The spring mechanism of an outdoor breaker is built between two steel plates, 5 mm thick, whose bores carry its shafts. Pillars hold the plates together, and each also stops a moving lever.

- Keep the plates' inner faces 90 mm apart.
- Keep the two plates' bores in line. Each plate has a 12 mm hole for every pillar.
- The front plate is fitted over shafts and levers already in place, and must come off again.
- One pillar runs in a lever's curved slot, 16.2 mm wide. The levers at the other three are shaped for a stop of the same diameter as this one.
- Worst steady side load: a lineman's 100 N on the charging lever, 100 x 254/38 = 668 N, acting 25 mm from the rear plate.
- Dry gas inside a sealed cover.
- Four per breaker, 4,800 a year.

Spacing and alignment are separate jobs here, so each has its own surface. Two shoulders 90 mm apart set the gap. Beyond them, 11.98 mm spigots enter the plates' 12 mm holes and line up the bores.

The spigots are 4.5 mm long in 5 mm plates. If they stood proud, the screw would clamp the spigot and leave the plate loose. Each end is tapped M8, 20 mm deep from the spigot's face, so either plate comes off with plain screws.

The body is 16 mm, which leaves 0.2 mm in the lever's slot. Mild steel will do: 668 N x 25 x 65 / 90 = 12 N m, and on a 16 mm round that is 30 N/mm².

The piece is turned from bar and zinc plated. Both ends are alike, so it can't be fitted the wrong way round.

The model, in build123d:

```python
"""Pillar."""

from build123d import *

UP = (Align.CENTER, Align.CENTER, Align.MIN)
RIGHT, LEFT, REAR, FRONT, ABOVE, BELOW = (Vector(v) for v in ((1, 0, 0), (-1, 0, 0), (0, 1, 0), (0, -1, 0), (0, 0, 1), (0, 0, -1)))
RUN = 0.04
PLATE_T = 5
PLATE_GAP = 90
PILLAR_THREAD = 20
PILLAR_HOLE = 12
PILLAR_SPIGOT = PLATE_T - 0.5
PILLAR_D = 16


def outline(*points, plane=Plane.XY):
    """A polygon; a third number rounds that corner."""
    with BuildSketch() as sketch:
        with BuildLine():
            Polyline(*[tuple(p)[:2] for p in points], close=True)
        make_face()
        for p in points:
            if isinstance(p, tuple) and len(p) == 3:
                fillet(sketch.vertices().sort_by_distance(p[:2])[0], p[2])
    face = sketch.face()
    return plane * (face if face.normal_at().Z > 0 else -face)


def turn(*points, mode=Mode.ADD):
    """Revolves (radius, z) points about z."""
    revolve(outline(*points, plane=Plane.XZ), Axis.Z, mode=mode)


def shaft(start, *steps, bore=0, edge=0.0, mode=Mode.ADD):
    """A stepped round from z = start; each step is (diameter, the z at which it ends)."""
    points, z = [], start
    for d, end in steps:
        points += [(d / 2, z), (d / 2, end)]
        z = end
    if edge:
        first, last = points[0][0], points[-1][0]
        points = [(first - edge, start), (first, start + edge), *points[1:-1], (last, z - edge), (last - edge, z)]
    turn((bore / 2, start), *points, (bore / 2, z), mode=mode)


def bore(d, at, way, depth):
    with Locations(Plane(at, z_dir=way)):
        Cylinder(d / 2, depth, align=UP, mode=Mode.SUBTRACT)


spigot, end = PILLAR_HOLE - RUN / 2, PLATE_GAP + PILLAR_SPIGOT
with BuildPart() as part:
    shaft(-PILLAR_SPIGOT, (spigot, 0), (PILLAR_D, PLATE_GAP), (spigot, end), edge=0.8)
    bore(8, (0, 0, -PILLAR_SPIGOT), ABOVE, PILLAR_THREAD)
    bore(8, (0, 0, end), BELOW, PILLAR_THREAD)

result = part.part
```
